This is the top cover of a small folding quadcopter, and it also closes the four arm pivots. Sizes in mm from the body's centre, z up from the ground, camera toward -y.
- Lower shell: seam at z 15.1; walls at x ±14.1, y 15.75 and -16. Its hollow posts on the pivots (±16.4, ±16.4) end at z 14.2; 1.4 x 6 screws rise through them, heads at z 11.7.
- Arms: barrel 8.1 across, top z 19.2, bore 3.55; beams 5.4 wide swing 121° clockwise from the diagonals (the front left one 110°) and stop here when open.
- Motor leads: two per arm, 0.5 thick, rise across the seam about 5.5 from the pivot, on the side toward the body's centre.
- Inside: boards up to z 19.6, giving off about 0.8 W.
- Switch lever: 1.3 wide, 1.5 travel, centred on x 2.4, up to z 16.9, rear.
- Lens neck: 5.6 across, z 15.5, front.
- Propeller blades pass at z 25.4 when folded.
- Must bear 20 N down on its top, and 10 N on an arm 15 from its pivot.
- Must be easy to find on a floor.
- 100,000 a year.

I need a thin lid that is stiff on top and precise at four corners. ABS, injection moulded in orange, gives both at 1 mm wall.

The roof is 24 plane facets rising to z 24.7, under the blades. The folds between them stiffen it against the 20 N; that is to be tested.

Each corner is a cap over an arm's barrel. A boss of about 3.4 mm comes down inside the arm's bore to z 14.2. The screw's tip reaches 11.7 + 6 = 17.7, so 3.5 mm of the screw, tip included, stands in the 1.1 pilot. The gem-shaped top is cored out round the boss and ends at z 22. For the screw alone the pilot could end at z 18.5, but that would leave a solid lump 3.4 mm across and 3.5 mm high, which would cool slowly and sink the gem's top. So the pilot runs on into the gem to z 20.8, which leaves 1.2 mm above it. The end of the cap's wall, about 4 mm from the pivot, stops the open beam and sees 10 x 15/4 = 38 N.

The notches for lens and switch lever open at the seam, and the five louvres in the rear hood open upward. Warm air leaves there, and the mould needs no slides.

The model, in build123d:

```python
"""Canopy."""

import math
from build123d import *

WALL = 1
DRAFT = 1
ON_BASE = (Align.CENTER, Align.CENTER, Align.MIN)
PIVOT = 16.4
ARM = 15
CORNERS = {"front left": -45, "rear left": 45, "rear right": 135, "front right": 225}
FOLD = 121
PIVOTS = [Rot(0, 0, angle) * Pos(PIVOT * math.sqrt(2), 0, 0) for angle in CORNERS.values()]
APEX = (0, 0, 24.7)
VALLEY = (8.4, 0, 22.6)
RIDGE = (8.7, 8.7, 22.9)
SHOULDER = (11.6, 6.9, 22.1)
RIDGE_END = (12.9, 12.9, 20)
NOTCH_ROOT = (12, 0, 18)
STAR_TIP = (17.65, 13.8)
SEAM_Z = 15.1
LEDGE_Z = 17
SIDE_X, FRONT_Y = 14.1, 15.75
SKIRT_TIP = (16.9, 13.8)
HOOD_W, HOOD_Y, HOOD_Z = 9.1, 16, 19.8
TAIL_W, TAIL_Z = 14, 19.5
LOUVRE_W, LOUVRE_NICK, LOUVRE_PITCH, LOUVRES = 1.3, 0.25, 2.3, 5
CAP_R, CAP_Z, CAP_TOP = 5.05, 19.2, 20.6
RING_W, GROOVE_Z = 0.75, 20
GEM_R, GEM_TOP_R, GEM_TOP = 3.95, 1.7, 22
FLANGE_R, FLANGE_Z, FLANGE_END = 6, 15.85, 4.6
BARREL_R = 4.05
POCKET_R = 4.2
POST_D = 3.4
POST_TOP = 14.2
FLOOR_Z = 12.5
BEAM_W = 5.4
SPLIT_Z = 16
SWING_W = BEAM_W + 0.06
LENS_Z = 15.5
NECK_D = 5.6
GLUE_GAP = 0.06
BOARD_T = 0.8
FLIGHT_Z = 15
FLIGHT_TOP = FLIGHT_Z + BOARD_T
SWITCH_AT = (2.4, 12.6)
SWITCH = (6.7, 2.6, 1.4)
LEVER_W = 1.3
THROW = 1.5
PILOT_D = 1.1
PILOT_END = GEM_TOP - 1.2


def polar(radius, angle):
    return radius * math.cos(math.radians(angle)), radius * math.sin(math.radians(angle))


def drafted(sketch, z0, z1, angle=DRAFT):
    """The sketch drawn from height z0 to z1, narrowing toward z1."""
    with BuildPart() as prism:
        extrude(Pos(0, 0, z0) * sketch, amount=z1 - z0, dir=(0, 0, 1))
        if angle:
            sides = [face for face in prism.faces() if abs(face.normal_at().Z) < 0.5]
            draft(sides, Plane.XY.offset(z0), math.copysign(angle, z1 - z0))
    return prism.part


def disc(radius, at=(0, 0)):
    with BuildSketch() as sketch:
        with Locations(at):
            Circle(radius)
    return sketch.sketch


def oblong(x0, x1, y0, y1):
    with BuildSketch() as sketch:
        with Locations((x0, y0)):
            Rectangle(x1 - x0, y1 - y0, align=Align.MIN)
    return sketch.sketch


def sector(inner, outer, start, end):
    with BuildSketch() as sketch:
        with BuildLine():
            rim = CenterArc((0, 0), outer, start, end - start)
            hub = CenterArc((0, 0), inner, start, end - start)
            Line(rim @ 0, hub @ 0)
            Line(rim @ 1, hub @ 1)
        make_face()
    return Sketch([face if face.normal_at().Z > 0 else -face for face in sketch.faces()])


def swing(fold=FOLD, reach=8):
    """What an arm's beam passes over near its pivot."""
    half = SWING_W / 2
    folded = [Vector(x, -half).rotate(Axis.Z, -fold) for x in (reach, 0)]
    with BuildSketch() as sketch:
        Polygon((0, half), *[(p.X, p.Y) for p in folded[::-1]], polar(2 * reach, -fold / 2), (reach, half), align=None)
    return sketch.sketch


def body_plan(corners, inset):
    """An outline of the body, with a relief at each pivot for the folded beam."""
    with BuildSketch() as plan:
        Polygon(*corners, align=None)
        with Locations(*[pivot * Rot(0, 0, -FOLD) for pivot in PIVOTS]):
            add(oblong(-BARREL_R, ARM, -SWING_W / 2, SWING_W / 2), mode=Mode.SUBTRACT)
        if inset:
            offset(amount=-inset, kind=Kind.INTERSECTION)
    return plan.sketch


def star_plan(inset=0):
    quarter = [NOTCH_ROOT[:2], STAR_TIP, STAR_TIP[::-1]]
    turned = [Vector(p).rotate(Axis.Z, angle) for angle in (0, 90, 180, 270) for p in quarter]
    return body_plan([(p.X, p.Y) for p in turned], inset)


def skirt_plan(inset=0):
    far, near = SKIRT_TIP
    half = [(SIDE_X, 0), (far, near), (near, far), (TAIL_W / 2, FRONT_Y), (-near, FRONT_Y), (-far, near)]
    return body_plan(half + [(-x, -y) for x, y in half], inset)


def hood_plan(inset=0):
    return oblong(-HOOD_W / 2 + inset, HOOD_W / 2 - inset, -HOOD_Y + inset, -VALLEY[0])


def tail_plan(inset=0):
    return oblong(-TAIL_W / 2 + inset, TAIL_W / 2 - inset, VALLEY[0], FRONT_Y - inset)


def wrap_plan(radius):
    """The shoulder that wraps the anticlockwise side of a barrel."""
    with BuildSketch() as plan:
        Circle(radius)
        add(oblong(-radius, FLANGE_END, BEAM_W / 2, radius + 1), mode=Mode.INTERSECT)
    return plan.sketch


def faceted_roof(inset=0):
    """All that lies under the canopy's 24 facets."""
    with BuildPart() as roof:
        with BuildSketch(Plane.XY.offset(FLOOR_Z)):
            Polygon((0, 0), (19, 0), (19, 19), align=None)
        extrude(amount=APEX[2] - FLOOR_Z + 1)
        for a, b, c in ((SHOULDER, RIDGE, APEX), (SHOULDER, RIDGE_END, RIDGE), (SHOULDER, VALLEY, NOTCH_ROOT)):
            up = (Vector(b) - Vector(a)).cross(Vector(c) - Vector(a))
            split(bisect_by=Plane(a, z_dir=up).offset(-inset), keep=Keep.BOTTOM)
        for normal in ((1, -1, 0), (1, 0, 0), (0, 1, 0)):
            mirror(about=Plane((0, 0, 0), z_dir=normal))
    return roof.part


def canopy_form(inset=0):
    """Roof, skirt, camera hood and switch hood as one body; with an inset, the room under them."""
    with BuildPart() as form:
        add(drafted(star_plan(inset), SEAM_Z, APEX[2] + 1))
        add(faceted_roof(inset), mode=Mode.INTERSECT)
        add(drafted(skirt_plan(inset), SEAM_Z, LEDGE_Z - inset))
        add(drafted(hood_plan(inset), SEAM_Z, HOOD_Z - inset))
        add(drafted(tail_plan(inset), SEAM_Z, TAIL_Z - inset))
    return form.part


def lens_notch(way):
    """The bezel's seat in the front wall, open downward (-1) or upward (1)."""
    radius = NECK_D / 2 + GLUE_GAP
    with BuildPart() as notch:
        with BuildSketch(Plane.XZ.offset(HOOD_Y + 0.5)):
            with Locations((0, LENS_Z)):
                Circle(radius)
            with Locations((0, LENS_Z + way)):
                Rectangle(2 * radius, 2)
        extrude(amount=-WALL - 0.9)
    return notch.part


def lever_notch():
    """The power switch's way through the canopy's rear wall."""
    half = (LEVER_W + THROW) / 2 + 0.3
    return drafted(oblong(SWITCH_AT[0] - half, SWITCH_AT[0] + half, SWITCH_AT[1], FRONT_Y + 1), SEAM_Z, FLIGHT_TOP + SWITCH[2], 0)


def louvres():
    """Slots in the rear hood's top let the boards' warm air out. They start at the roof's V, and run out over the edge as shallow grooves."""
    with BuildPart() as slots:
        for k in range(LOUVRES):
            x = (k - (LOUVRES - 1) / 2) * LOUVRE_PITCH
            start = NOTCH_ROOT[0] - 0.7 + 0.4 * abs(x)
            for end, depth in ((FRONT_Y - WALL - 0.05, WALL), (FRONT_Y + 1, LOUVRE_NICK)):
                add(drafted(oblong(x - LOUVRE_W / 2, x + LOUVRE_W / 2, start, end), TAIL_Z + 1, TAIL_Z - depth))
    return slots.part


def lead_way(z0, z1):
    """Both shells' walls stop short of the motor leads where these rise into the body."""
    return drafted(sector(3, CAP_R + 0.4, 150, 190), z0, z1, 0)


def flange():
    """The rim at the foot of a cap's wall, with its rounded edge."""
    with BuildPart() as rim:
        add(drafted(disc(FLANGE_R), SEAM_Z, FLANGE_Z, 0))
        fillet(rim.edges().group_by(Axis.Z)[-1], 0.2)
        add(drafted(wrap_plan(FLANGE_R + 1), SEAM_Z, FLANGE_Z, 0), mode=Mode.INTERSECT)
    return rim.part


def canopy_post():
    """It comes down inside the arm's sleeve and takes the screw."""
    with BuildPart() as post:
        add(drafted(disc(POST_D / 2 + 0.02), CAP_Z + 1.1, POST_TOP, 0.6))
        chamfer(post.edges().group_by(Axis.Z)[0], 0.25)
        with Locations((0, 0, POST_TOP)):
            Cone(PILOT_D / 2 + 0.2, PILOT_D / 2, 0.3, align=ON_BASE, mode=Mode.SUBTRACT)
    return post.part


def pivot_cap():
    """A ringed cap with its eight-sided gem, and the wall below it."""
    lean = math.tan(math.radians(DRAFT)) * (CAP_TOP - SEAM_Z)
    with BuildPart() as cap:
        with BuildSketch(Plane.XZ) as section:
            Polygon((0, SEAM_Z), (CAP_R, SEAM_Z), (CAP_R - lean, CAP_TOP), (CAP_R - lean - RING_W, CAP_TOP),
                    (CAP_R - lean - RING_W - 0.1, GROOVE_Z), (0, GROOVE_Z), align=None)
            fillet(section.vertices().group_by(Axis.Y)[-1], 0.3)
        revolve(axis=Axis.Z)
        for radius, z in ((GEM_R, GROOVE_Z), (GEM_TOP_R, GEM_TOP)):
            with BuildSketch(Plane.XY.offset(z)):
                RegularPolygon(radius, 8)
        loft(ruled=True)
    return cap.part


with BuildPart() as canopy:
    add(canopy_form())
    with Locations(*PIVOTS):
        add(flange())
    add(canopy_form(WALL), mode=Mode.SUBTRACT)
    with Locations(*PIVOTS):
        add(pivot_cap())
        add(drafted(disc(POCKET_R + 0.03), SEAM_Z, CAP_Z, 0.6), mode=Mode.SUBTRACT)
        add(drafted(swing(), SEAM_Z, CAP_Z, 0.6), mode=Mode.SUBTRACT)
        add(lead_way(SEAM_Z, SPLIT_Z), mode=Mode.SUBTRACT)
        with Locations((0, 0, CAP_Z)):  # the gem is cored out round the boss
            Cone(3.1, POST_D / 2 + 0.3, 1.1, align=ON_BASE, mode=Mode.SUBTRACT)
        add(canopy_post())
        with Locations((0, 0, POST_TOP)):  # the pilot runs on into the gem, so that no thick lump sinks its top
            Cylinder(PILOT_D / 2, PILOT_END - POST_TOP, align=ON_BASE, mode=Mode.SUBTRACT)
    add(louvres(), mode=Mode.SUBTRACT)
    add(lens_notch(-1), mode=Mode.SUBTRACT)
    add(lever_notch(), mode=Mode.SUBTRACT)

result = canopy.part
```
